- Job: carries the rollers and front idler inside a rubber track, one beam a side, 300 a year.
- Datum: x forward from the machine's middle; heights from the idler's axis.
- Belt: inner faces at ±95, with guide horns 16 high. The sprocket's teeth reach forward to x −233.
- Rollers: 110 across, at x −115 and 80, height −40. Axles are 88 long with a 1 mm shim at each end, held by M10 screws.
- Idler: 190 across, at x 342, in a yoke 88 wide that is shimmed and screwed like the rollers' axles. The tensioner's screw head pushes the yoke's back, at x 222; the idler moves 18 back to fit the belt and 10 forward to tension it.
- Tensioner: a 12 mm plate welded in at x 164 to 176. Its M12 nut and screw head, x 176 to 222, need a spanner from outside, behind a cover with M5 screws.
- Welded to the inner side: 60 mm square tubes at x −65 and 203, height 0, and a motor plate reaching to x −152.
- Load: 3 kN on one roller; mud and stones.

An open-bottomed channel holds both ends of every axle and lets dirt fall out. It is laser-cut and folded from 5 mm S235, 100 mm wide, so 90 mm inside takes the 88 mm axles and their shims. Half of 3 kN on a 10 mm screw gives 1500 / (10 × 5) = 30 MPa in the wall.

The top lies at height 45 and the lower edge at −55, clear of the guide horns. The roof stops at x 236, because the idler behind the belt's nose stands higher than the roof; the side walls run on to x 382 to carry the idler's screws. Their slots, 46 × 11 mm, allow 35 mm of movement, though the wheel meets the roof about 5 mm before the rear end.

A 50 × 48 mm window at x 203 admits the spanner. With the idler 10 forward, the screw's head stands at x 224.5 to 232 and the window ends at 228, so the spanner then grips only 3.5 mm of it. The window can't grow forward, as the front wall of the square tube is welded on there. Instead a 5 mm pad must be welded to the yoke's back, where the head pushes: the head then stands at x 219.5 to 227, wholly in the window. The model still lacks this pad. Window, slots and holes go through both walls, so one part serves left and right.

The cover's screw holes lie 50 mm either side of the window's middle, at x 153 and 253. At 38 mm the rear one, at x 165, would lie over the edge of the tensioner's plate, which would block the tap, and the plate's weld would run into the thread. At x 153 the hole's edge is 8.5 mm behind the plate, clear of a 5 mm weld. The cover's designer is asked for a cover 116 mm long instead of 92, with its holes 100 apart instead of 76. Its screws must end within the 5 mm wall, since the yoke slides 1 mm behind the front one.

The part in build123d (millimetres):

```python
"""Track beam, in its side view: X forward from the machine's middle, Y up, Z across. Y = 0 lies 155 below the idler's axis."""

import math
from build123d import *

def turned(point, angle):
    c, s = math.cos(math.radians(angle)), math.sin(math.radians(angle))
    return (point[0] * c - point[1] * s, point[0] * s + point[1] * c)


def beyond(origin, angle, point):
    """A point given along and square to a slope, from an origin."""
    x, y = turned(point, angle)
    return (origin[0] + x, origin[1] + y)


def heading(a, b):
    return math.degrees(math.atan2(b[1] - a[1], b[0] - a[0]))


WHEEL_X = 342
WHEEL_Z = 155
WHEEL_R = 95
ROLLER_R = 55
ROLLER_XS = (-115, 80)
ROLLER_Z = WHEEL_Z - WHEEL_R + ROLLER_R
BEAM_W, BEAM_T, BEAM_TOP, BEAM_LOW, BEAM_REAR, BEAM_ROOF, BEAM_NOSE = 100, 5, 200, 100, -222, 236, 382
WINDOW_X, WINDOW_L, WINDOW_H, WINDOW_SCREWS = 203, 50, 48, [(-50, 0), (50, 0)]  # for the spanner on the tensioner; the cover's rear screw lies behind the tensioner's plate
CLEAR = {3: 3.4, 4: 4.5, 5: 5.5, 6: 6.6, 8: 9, 10: 11, 12: 13.5}
HANG = (Align.CENTER, Align.CENTER, Align.MAX)


def drawn_round(circles):
    """An outline drawn anticlockwise round circles (x, y, r); a negative r is a hollow, (x, y) a sharp corner."""
    circles = [(*c, 0)[:3] for c in circles]
    ways = [heading(a, b) - math.degrees(math.asin((b[2] - a[2]) / math.dist(a[:2], b[:2]))) for a, b in zip(circles, circles[1:] + circles[:1])]
    touch = lambda c, way: beyond(c, way, (0, -c[2]))
    with BuildSketch() as sketch:
        with BuildLine():
            for k, c in enumerate(circles):
                if c[2]:
                    sweep = (ways[k] - ways[k - 1]) % math.copysign(360, c[2])
                    ThreePointArc(touch(c, ways[k - 1]), touch(c, ways[k - 1] + sweep / 2), touch(c, ways[k]))
                Line(touch(c, ways[k]), touch(circles[(k + 1) % len(circles)], ways[k]))
        make_face()
    return sketch.sketch


def corner_turn(a, b, c):
    return (heading(b, c) - heading(a, b) + 180) % 360 - 180


def rounded(corners):
    """A polygon whose corners (x, y, r) are rounded."""
    circles = []
    for k, c in enumerate(corners):
        turn = corner_turn(corners[k - 1], c, corners[(k + 1) % len(corners)])
        r = math.copysign((*c, 0)[2], turn)
        circles.append((*beyond(c, heading(corners[k - 1], c), (-r * math.tan(math.radians(turn / 2)), r)), r))
    return drawn_round(circles)


def holes(d, places, on=Plane.XY, depth=None):
    """Holes square to a plane: right through, or so deep below it."""
    with Locations(*[on.location * Pos(*place) for place in places]):
        Cylinder(d / 2, depth or 1200, align=HANG if depth else Align.CENTER, mode=Mode.SUBTRACT)


def channel(start, end, top, width, t, bend, wall):
    """A folded channel: its web lies at Y = top from X = start to end, and two walls of the given outline hang from it."""
    low, half = top - t - bend, width / 2
    section = rounded([(-half, low - 0.5), (t - half, low - 0.5), (t - half, top - t, bend), (half - t, top - t, bend), (half - t, low - 0.5), (half, low - 0.5), (half, top, bend + t), (-half, top, bend + t)])
    section = section.split(Plane.XZ.offset(-low), Keep.BOTTOM)
    extrude(Plane((end, 0, 0), (0, 0, 1), (-1, 0, 0)) * section, end - start, dir=(-1, 0, 0))
    for z in (-half, half - t):
        extrude(Plane.XY.offset(z) * wall, t)


def slots(length, width, places, on=Plane.XY, angle=0, depth=600):
    with BuildSketch(on) as sketch:
        with Locations(*places):
            SlotOverall(length, width, rotation=angle)
    extrude(sketch.sketch, depth, both=True, mode=Mode.SUBTRACT)


def around(centre, offsets):
    return [(centre[0] + x, centre[1] + y) for x, y in offsets]


low = BEAM_TOP - BEAM_T - 6
wall = rounded([(BEAM_REAR, low), (BEAM_REAR, BEAM_LOW, 10), (BEAM_NOSE, BEAM_LOW, 16), (BEAM_NOSE, BEAM_TOP - 4, 16), (BEAM_ROOF + 6, BEAM_TOP - 4), (BEAM_ROOF + 6, low - 4), (BEAM_ROOF, low - 4), (BEAM_ROOF, low)])
with BuildPart() as beam:
    channel(BEAM_REAR, BEAM_ROOF, BEAM_TOP, BEAM_W, BEAM_T, 6, wall)
    holes(CLEAR[10], [(x, ROLLER_Z) for x in ROLLER_XS])
    slots(46, CLEAR[10], [(WHEEL_X - 7, WHEEL_Z)])  # the idler is drawn back to lay the track on
    with BuildSketch():
        with Locations((WINDOW_X, WHEEL_Z)):
            RectangleRounded(WINDOW_L, WINDOW_H, 6)
    extrude(amount=BEAM_W, both=True, mode=Mode.SUBTRACT)
    holes(5, around((WINDOW_X, WHEEL_Z), WINDOW_SCREWS))

result = beam.part
```
